The arm of a sample changer turns on two 6804 ball bearings, 20 × 32 × 7 mm, one above the other in an aluminium frame. We need the piece between them. It sets the upper bearing's height and passes the load from its outer ring to the lower one's.

The bearings are pressed into a bore of 31.98 mm. Measured from the lip at its lower end, the lower bearing fills 0 to 7 mm and the upper one 20 to 27 mm. Their inner rings are 23.8 mm across on the outside and turn with a 20 mm spindle. Nothing fixed may touch these.

The load is downward: 30 N from a hand resting on the arm, plus at most the changer's whole weight of 28 N. A wave washer adds a light preload. The place is dry and closed. Plan for 3,000 a year.

A plain ring does the job, 20 − 7 = 13 mm long. Its bore of 28 mm stays 2.1 mm clear of the turning inner rings, so it bears on the outer rings alone. The outside is 31.8 mm, which leaves 0.09 mm a side in the frame's bore: it drops in without force, yet stays centred.

The load hardly matters: 58 N on 178 mm² is 0.3 MPa, and the light preload adds little. Aluminium 6061-T6 is therefore strong enough, and it turns quickly.

The ring is made from 32 mm tube with a 2 mm wall, so that little metal has to come off. The outside is skimmed and the ring parted off. The parted end is then faced, because a bearing seats on it and a burr or a slanting face would tilt that bearing.

CAD program (OpenSCAD, mm):

```openscad
// Spacer. z = 0 is its lower end, 7 mm above the lip in the frame's bore.
// BEARING_Z gives the bearings' lower faces, counted from 33 mm below that lip.

$fn = 96;

BEARING_D = 32;
BEARING_Z = [33, 53];
BEARING_W = 7;

eps = 0.01;

module tube(outer, inner, length) {
    difference() {
        cylinder(d = outer, h = length);
        translate([0, 0, -eps])
            cylinder(d = inner, h = length + 2 * eps);
    }
}

tube(BEARING_D - 0.2, BEARING_D - 4, BEARING_Z[1] - BEARING_Z[0] - BEARING_W);
```
